Two plate skids under a small underwater vehicle need a tie between them near the stern. Yearly need: 100.

The datum is the vehicle's centreline at floor level. The skids lean towards each other at the top, 8 degrees each. On each side an M8 stud comes through the skid square to its face, and so slopes 8 degrees down on its way inboard. A washer lies between skid and tie; its inner face meets the stud's axis 56.4 mm from the centreline and 70.8 mm above the floor. The stud reaches 15 mm inboard of the skid's face; the washer takes 1.6 of that, so 13.4 mm enter the tie. The worst case is 140 N sideways on one skid's floor edge. The place is wet and salty, and cables pass above.

The side load bends the tie with 140 x 70 = 9,800 N mm. A plain round bar takes that and needs only sawing and drilling, so I use 14 mm 6061 rod, 113 mm long on its axis.

The ends are cut at 8 degrees, so the washers lie flat and the studs aren't bent when their nuts are tightened. The M8 holes follow the same angle and are threaded 17 mm deep for the stud's 13.4.

Because the holes slope down, I set the bar's axis 70 mm above the floor, 0.8 below the hole's mouth. The hole then starts above the axis and ends below it. At the end of the thread 1.5 mm of wall is left underneath. With the hole taken as empty, the bending stress there is about 50 MPa, a fifth of what the metal yields at.

The part in build123d (millimetres):

```python
"""Rear bar. It lies along y, with z up; the origin is the middle of its axis, on the vehicle's centreline and 70 above the floor."""

from collections import namedtuple
from math import cos, radians, sin, tan
from build123d import *

SKID_Y = 68
SKID_SPLAY = 8
SKID_EDGE_R = 2
BAR_Z = 70
BAR_D = 14
STUD_UP = 72
STUD_DEPTH = 15
PITCH = {2: 0.4, 2.5: 0.45, 3: 0.5, 4: 0.7, 5: 0.8, 6: 1, 8: 1.25}
TAP_DRILL = {2: 1.6, 2.5: 2.05, 3: 2.5, 4: 3.3, 5: 4.2, 6: 5, 8: 6.8, 10: 9, 16: 14.5, 20: 19}
WASHERS = {4: (4.3, 9, 0.8), 5: (5.3, 10, 1), 6: (6.4, 12, 1.6), 8: (8.4, 16, 1.6)}  # ISO 7089
Drill = namedtuple("Drill", "at along d depth tap thread pitch sink ream", defaults=(None,) * 5)


def contour(*points):
    """A closed half section from (diameter, z) corners; a third number chamfers that corner. Gives (radius, z)."""
    out, flat = [], [Vector(p[0] / 2, p[1]) for p in points]
    for k, p in enumerate(points):
        neighbours = (flat[k - 1], flat[(k + 1) % len(flat)])
        out += [flat[k] + (n - flat[k]).normalized() * p[2] for n in neighbours] if len(p) > 2 else [flat[k]]
    return [(v.X, v.Y) for v in out]


def tapped(at, along, size, length, pitch=None):
    return Drill(Vector(at), Vector(along), TAP_DRILL[size], length + 2 * (pitch or PITCH[size]), size, length, pitch)


def drill(holes):
    """Drilled holes with their points; threads stand at the major diameter."""
    for h in holes:
        d, mouth = h.ream or h.d, h.sink or h.tap or h.ream or h.d
        steps = [(h.tap, h.thread), (d, h.thread)] if h.tap else [(h.sink, 0), (d, (h.sink - d) / 2)] if h.sink else []
        with BuildSketch(Plane.XZ) as section:
            with BuildLine():
                Polyline(*contour((0, -1), (mouth, -1), *steps, (d, h.depth), (0, h.depth + 0.3 * d)), close=True)
            make_face()
        place = Plane(h.at, z_dir=h.along)
        revolve(place * section.sketch, Axis(h.at, h.along), mode=Mode.SUBTRACT)


def skid_point(up, inward=0):
    """(y, z) of a point on the starboard skid's inner face, or inboard of it."""
    s, c = sin(radians(SKID_SPLAY)), cos(radians(SKID_SPLAY))
    return Vector(SKID_Y - up * s - inward * c, up * c - inward * s + SKID_EDGE_R * (1 - c - s))


STUD = skid_point(STUD_UP, WASHERS[8][2])
BAR_HALF = STUD.X + (STUD.Y - BAR_Z) * tan(radians(SKID_SPLAY))
BAR_HOLES = [tapped((0, s * STUD.X, STUD.Y - BAR_Z), (0, -s * cos(radians(SKID_SPLAY)), -sin(radians(SKID_SPLAY))), 8, STUD_DEPTH + 2) for s in (-1, 1)]
holes = BAR_HOLES

lean = BAR_D * tan(radians(SKID_SPLAY))
with BuildPart() as part:
    Cylinder(BAR_D / 2, 3 * BAR_HALF, rotation=(90, 0, 0))
    with BuildSketch(Plane.YZ):
        Polygon((-BAR_HALF - lean, -BAR_D), (BAR_HALF + lean, -BAR_D), (BAR_HALF - lean, BAR_D), (lean - BAR_HALF, BAR_D), align=None)
    extrude(amount=BAR_D, both=True, mode=Mode.INTERSECT)
    drill(holes)

result = part.part
```
